- Holds a shelf camera on the mast of a shop robot. Staff turn it to the shelf and fix it by hand.
- Datum: the mast's axis at its top end; measures in mm.
- Mast: ground steel tube, 37.9 outside. A cap covers the top 9; a lead's grommet begins 41 below the top.
- Camera: 0.15 kg, base 50 x 34, with a 1/4-20 tripod socket in its middle. The base lies 25 below the datum, 88 ahead and 26 to the right.
- An M6 hand screw is provided. It has a 24 long thread under its shoulder and is turned from the right.
- Allow for a knock of 50 N on the camera's base.
- Must not mark the mast.
- Indoors; 1,000 a year.

Between cap and grommet there are 32 mm of free mast. The clamp is a ring 25 mm high, bored 37.95 mm and 6 mm thick, milled from aluminium 6061 plate. A long, smooth bore grips without marking the tube; at this number a casting tool would not pay.

In front, a 2 mm slit parts two lugs, together 24 mm wide, as long as the screw's thread. The right lug has a 6.6 mm clearance hole and the left one an M6 thread, so the screw draws them together.

The camera's arm grows from the right lug only; joined to both, it would hold the slit open. It is 10 mm thick, and its top carries the camera at the height asked. A 26 mm wide pad has a 6.6 mm hole for the tripod screw. Where the arm leaves the lug it is about 12 mm wide: 50 N at 42 mm makes 2.1 N·m, or 10 MPa.

CAD program (build123d, mm):

```python
"""Camera clamp. The origin lies on the mast's axis at the clamp's underside, 35 below the mast's top; the front is -y, the right is -x. CLAMP_Z and the camera's height are measured from the floor, 1050 below the mast's top."""

from build123d import *

CLEAR = {3: 3.4, 4: 4.5, 5: 5.5, 6: 6.6}  # clearance holes
COLUMN_D = 37.9
CLAMP_Z, CLAMP_H, CLAMP_R, CLAMP_LUG, CLAMP_SCREW_Y = 1015, 25, 25, (12, -46), -34
CAMERA_AT = (-26, -88, 1025)
CUT = Mode.SUBTRACT


def drill(plane, points, d, depth, mode=CUT, taper=0):
    """Holes that go from the plane against its normal; with Mode.ADD, round bosses."""
    with BuildSketch(plane, mode=Mode.PRIVATE) as circles:
        with Locations(*points):
            Circle(d / 2)
    return extrude(circles.sketch, amount=-depth, taper=taper, mode=mode)


def block(x, y, z, mode=Mode.ADD):
    """A box between two values on each axis."""
    with Locations((sum(x) / 2, sum(y) / 2, sum(z) / 2)):
        return Box(abs(x[1] - x[0]), abs(y[1] - y[0]), abs(z[1] - z[0]), mode=mode)


def level(z):
    return Plane.XY.offset(z)


def flank(x):
    """A plane across x, seen from the left side: y, z."""
    return Plane.YZ.offset(x)


CLAMP_STEP, CLAMP_BORE, CLAMP_SLIT, CLAMP_PAD_R = CAMERA_AT[2] - CLAMP_Z, COLUMN_D + 0.05, 2, 13


def clamp_plan():
    """The ring with its two lugs and the camera's arm."""
    with BuildSketch(mode=Mode.PRIVATE) as plan:
        x, y = CLAMP_LUG
        Circle(CLAMP_R)
        Polygon((-x, 0), (-x, y), (x, y), (x, 0), align=None)
        cx, cy = CAMERA_AT[:2]
        Polygon((-x, y + 4), (cx - CLAMP_PAD_R, cy), (cx - CLAMP_PAD_R, cy - CLAMP_PAD_R), (cx + CLAMP_PAD_R, cy - CLAMP_PAD_R), (cx + CLAMP_PAD_R, cy), (-2, y - 14), (-2, y + 4), align=None)
        fillet([v for v in plan.vertices() if v.Y < 0], 5)
    return plan.sketch


with BuildPart() as p:
    extrude(clamp_plan(), amount=CLAMP_H)
    block((-60, 60), (-120, CLAMP_LUG[1]), (CLAMP_STEP, CLAMP_H), CUT)
    drill(level(CLAMP_H), [(0, 0)], CLAMP_BORE, CLAMP_H)
    block((-CLAMP_SLIT / 2, CLAMP_SLIT / 2), (CLAMP_LUG[1] - 6, 0), (0, CLAMP_H), CUT)
    drill(flank(0), [(CLAMP_SCREW_Y, CLAMP_H / 2)], CLEAR[6], CLAMP_LUG[0])
    drill(flank(CLAMP_LUG[0]), [(CLAMP_SCREW_Y, CLAMP_H / 2)], 6, CLAMP_LUG[0])
    drill(level(CLAMP_STEP), [CAMERA_AT[:2]], CLEAR[6], CLAMP_STEP)  # 1/4-20 tripod screw

result = p.part
```
